- A short accessory rail for a robot, used on the gripper's side and on the antenna plate.
- Clamps to MIL-STD-1913 must fit anywhere along it.
- Both places are flat and have two M4 threads, 60 mm apart. From the point midway between them there is room for 42 mm each way.
- On the antenna plate it carries a pan-tilt camera of about 0.2 kg; on the gripper, whatever the customer clips on.
- Users fit and remove accessories often, outdoors and with gloves.
- 80 a year.

The standard fixes the head: 21.2 mm wide, with slots of 5.23 mm at 10.01 pitch. I am left with length, height and fastening.

Seven slots make a rail 75 mm long, which stays inside the 84 mm available. It stands 9.4 mm high on a foot 15.6 wide, so the clamps' jaws get under the head without touching the surface below.

The screws must not block a slot. The holes are 60 mm apart and so fall in the two end slots. Each is counterbored 8 mm wide down to 3 mm above the foot. An M4 button head then ends at 5.2 mm, below the slot floors at 6.4, and a clamp's cross bar passes over it.

An extrusion die would not pay for 80 short pieces, so the rail is milled from 6061 bar and anodised against wear from the clamps.

CAD program (CadQuery, mm):

```python
"""Middle rail."""

import cadquery as cq

RAIL_H = 9.4
RAIL_HALF = [(7.8, 0), (7.8, 3.6), (10.6, 6.4), (10.6, 6.9), (8.1, RAIL_H)]
RAIL_SECTION = RAIL_HALF + [(-x, z) for x, z in RAIL_HALF[::-1]]
RAIL_HOLES = {"Long rail": 110, "Middle rail": 60, "Short rail": 30}
slots = 7
holes = RAIL_HOLES["Middle rail"]

length = 10 * slots + 5

rail = cq.Workplane("XZ").polyline(RAIL_SECTION).close().extrude(length / 2, both=True)

slot_cutter = (
    cq.Workplane("XY", origin=(0, 0, RAIL_H - 3))
    .rarray(1, 10.01, 1, slots)
    .rect(30, 5.23)
    .extrude(4)
)

result = (
    rail.cut(slot_cutter)
    .copyWorkplane(cq.Workplane("XY", origin=(0, 0, RAIL_H)))
    .pushPoints([(0, -holes / 2), (0, holes / 2)])
    .cboreHole(4.5, 8, RAIL_H - 3)
)
```
